Under the cradle of a tilting welding table hangs a servo motor that needs a guard against spatter and knocks. Make its wrap-round part; flat sheets will be welded to its two ends. Sixty a year.

Zero is the motor's axis at the cradle's underside, z down, x along the tilt axis.
- The motor is 130 mm square and ends at z = 105.
- Its cables come from the −x side and need room out to x = −120. One plug points sideways and, with its cable, reaches y = −105 at z = 82.
- The cradle's opening runs from x −168 to 140, y ±142. Leave some of it free at both ends for air.
- Threads in the underside: M6 at x −110 and 50, y ±158.

The tilt axis lies 110 mm above the underside. Everything must swing within 320 mm of it. The guard comes off for motor service.

This is a guard with no load but its own weight, taken off now and then. Folded 2 mm DC01 suits that: one laser-cut blank, six bends, and two 30 mm feet with holes for the four M6 screws.

The trough is 282 mm wide outside, nearly as wide as the cradle's opening, and leaves over 30 mm beside the plug's cable. It hangs 145 mm down, so 38 mm remains under the motor.

Its lower corners are cut off at 45° over 40 mm. Square corners would swing at √(141² + 255²) = 291 mm from the tilt axis; these stay within 275 mm, and a sloping corner also glances off a knock better.

Along the tilt axis it runs from −150 to 90 mm. The longer side holds the cables. With the end sheets on, 16 mm of the opening stays free at one end and 48 mm at the other, for the motor's warm air.

CAD program (OpenSCAD, mm):

```openscad
// Motor can. Zero is on the tilt axis, over the motor's axis, and z points up: the cradle's underside is at z = -110.

$fn = 96;
eps = 0.01;

CLEAR_M6 = 6.6;
SHEET = 2;
FOOT = 30;
CRADLE_Z = -110;
CAN_X = [-150, 90];
CAN_HALF = 141;
CAN_Z = -255;
CAN_HOLES = [for (x = [-110, 50], y = [-158, 158]) [x, y]];

BEND = SHEET;    // inside radius of the bends
MARGIN = 10;     // trimmed off around the section

top = CRADLE_Z - SHEET;
edge = CAN_HALF + FOOT;

can_path = [
    [-edge - MARGIN, top],
    [-CAN_HALF, top],
    [-CAN_HALF, CAN_Z + 40],
    [40 - CAN_HALF, CAN_Z],
    [CAN_HALF - 40, CAN_Z],
    [CAN_HALF, CAN_Z + 40],
    [CAN_HALF, top],
    [edge + MARGIN, top]
];

// Everything above the sheet's underside, moved in by inset, with concentric bends.
module above_sheet(inset) {
    offset(r = BEND + SHEET - inset)
        offset(r = -2 * BEND - SHEET)
            offset(delta = BEND)
                polygon(concat(can_path, [
                    [edge + MARGIN, CRADLE_Z + 2 * MARGIN],
                    [-edge - MARGIN, CRADLE_Z + 2 * MARGIN]
                ]));
}

// The section of bent sheet, y across and z up.
module can_section() {
    intersection() {
        difference() {
            above_sheet(0);
            above_sheet(SHEET);
        }
        translate([-edge, CAN_Z - 1])
            square([2 * edge, CRADLE_Z - CAN_Z + 2]);
    }
}

module can() {
    difference() {
        translate([CAN_X[0], 0, 0])
            rotate([90, 0, 90])
                linear_extrude(height = CAN_X[1] - CAN_X[0])
                    can_section();
        for (p = CAN_HOLES)
            translate([p[0], p[1], top - eps])
                cylinder(d = CLEAR_M6, h = SHEET + 2 * eps);
    }
}

can();
```
